This closes the underside of a robot's base and carries its electronics. Datum: the base's axis, x forward, y left; all in mm.

- The casting has a recess Ø157.6, 3.3 deep, with six M3 threads on a 148 circle, the first at 30°. Inside Ø143 lies a gasket.
- Power supply, 0.38 kg, cooled through its base: M3 at x = −27 and 13, y = ±42.
- Circuit board standoffs: M3 at (28, ±48) and (−22, ±55).
- Braking resistor: M3 at (31, −10) and (31, −30). It gives off up to 340 W in short bursts.
- Earth stud: M4 at (−48, −32).
- The base stands flat on a bench, so nothing may reach below the recess's mouth.
- Heat should reach the casting. The base is to keep out dust and splashes.
- 300 robots a year.

Supply and resistor both shed their heat downward, so the floor is also their heat sink. That speaks for aluminium: a Ø157 disc of 5052, laser cut.

It seats metal to metal on the ring outside the gasket, and heat crosses there into the casting. The gasket lies inside the six rim screws, so their holes stay on its wet side. The other eleven holes open into the dry room, so their screws must be sealed at assembly.

All 17 screws come from below and are countersunk. The M4 head needs a cone (8.96 − 4.5) / 2 = 2.2 mm deep, which would break through a 2 mm sheet. At 3 mm there is 0.8 mm of straight hole left. The plate then ends 0.3 mm inside the recess's mouth, and the base stands on its own foot.

The holes are drilled and countersunk in a jig after cutting, which keeps the cones in line with the holes.

The part in build123d (millimetres):

```python
"""Bottom plate. Spreads the heat of supply and braking resistor to the foot."""

from dataclasses import dataclass
from build123d import *

X, Y, Z, ORIGIN = Vector(1, 0, 0), Vector(0, 1, 0), Vector(0, 0, 1), Vector(0, 0, 0)
UP = (Align.CENTER, Align.CENTER, Align.MIN)
PITCH = {2.5: 0.45, 3: 0.5, 4: 0.7, 5: 0.8, 10: 1.5}
CLEAR = {2.5: 2.9, 3: 3.4, 4: 4.5, 5: 5.5}
FLOOR_D = 157
FLOOR_T = 3
FLOOR_CIRCLE = 148


def facing(at, way):
    """A place whose z axis points along way."""
    return Location(Plane(at, x_dir=Y if abs(way.X) > 0.5 else X, z_dir=way))


def around(at, way, circle, angles):
    return [(facing(at, way) * Rot(0, 0, a) * Pos(circle / 2, 0, 0)).position for a in angles]


def even(count, start=0):
    return [start + 360 * k / count for k in range(count)]


def turned(profile):
    """A solid of revolution about z, from corners (diameter, z) or (diameter, z, chamfer)."""
    return Solid.revolve(Face(Wire.make_polygon([(d / 2, 0, z) for d, z in chamfered(profile)])), 360, Axis.Z)


def chamfered(profile):
    points = []
    for before, (d, z, *cut), after in zip(profile[-1:] + profile, profile, profile[1:] + profile[:1]):
        ways = [Vector((p[0] - d) / 2, p[1] - z).normalized() * cut[0] for p in (before, after)] if cut else [ORIGIN]
        points += [(d + 2 * way.X, z + way.Y) for way in ways]
    return points


@dataclass
class Holes:
    """Like holes in a face that looks along way: drilled, tapped, reamed, or sunk with a flat floor or a cone."""
    name: str
    way: Vector
    at: list
    d: float
    depth: float
    kind: str = "drill"
    above: float = 0  # how far the metal may stand over the mouths

    @property
    def run_out(self):
        return 3 * PITCH[self.d] if self.kind == "tap" else 1

    def cutters(self):
        profile = [(0, self.above), (self.d, self.above), (self.d, -self.depth), (0, -self.depth)]
        if self.kind == "countersink":
            profile = [(0, 0), (self.d, 0), (0, -self.d / 2)]
        elif self.kind in ("tap", "ream"):
            core, end = self.d - (PITCH[self.d] if self.kind == "tap" else 0.2), -self.depth - self.run_out
            profile[3:] = [(core, -self.depth), (core, end), (0, end - 0.18 * core)]
        cutter = turned(profile)
        return [facing(p, self.way) * cutter for p in self.at]

    def threads(self):
        return [{"male": False, "d": self.d, "pitch": PITCH[self.d], "from": p, "to": p - self.way * self.depth} for p in self.at]


def machine(*features):
    """Cuts the features from the part that is being built."""
    add([cutter for feature in features for cutter in feature.cutters()], mode=Mode.SUBTRACT)


FLOOR_ANGLES, FLOOR_Z = even(6, 30), FLOOR_T + 0.3  # FLOOR_Z: the plate's top once fitted, from the underside of the base; here the plate is drawn from z = 0
FLOOR_THREADS = Holes("bottom plate", -Z, around(Z * FLOOR_Z, -Z, FLOOR_CIRCLE, FLOOR_ANGLES), 3, 6, "tap")
SUPPLY_X = -7
SUPPLY_POINTS = [(SUPPLY_X + x, y) for x in (-20, 20) for y in (-42, 42)]
BOARD_POINTS = [(x, s * y) for x, y in ((28, 48), (-22, 55)) for s in (1, -1)]
RESISTOR_AT = (40, -20)
EARTH_POINT = (-48, -32)
RESISTOR_POINTS = [(RESISTOR_AT[0] - 9, RESISTOR_AT[1] + y) for y in (-10, 10)]
COUNTERSUNK = {3: 6.72, 4: 8.96}
FLOOR_POINTS = [(p.X, p.Y) for p in FLOOR_THREADS.at] + SUPPLY_POINTS + BOARD_POINTS + RESISTOR_POINTS
FLOOR_HOLES = [Holes("screws", -Z, [Vector(*p) for p in points], d, FLOOR_T + 1, kind) for points, thread in ((FLOOR_POINTS, 3), ([EARTH_POINT], 4))
               for d, kind in ((CLEAR[thread], "drill"), (COUNTERSUNK[thread], "countersink"))]

with BuildPart() as plate:
    Cylinder(FLOOR_D / 2, FLOOR_T, align=UP)
    machine(*FLOOR_HOLES)

result = plate.part
```
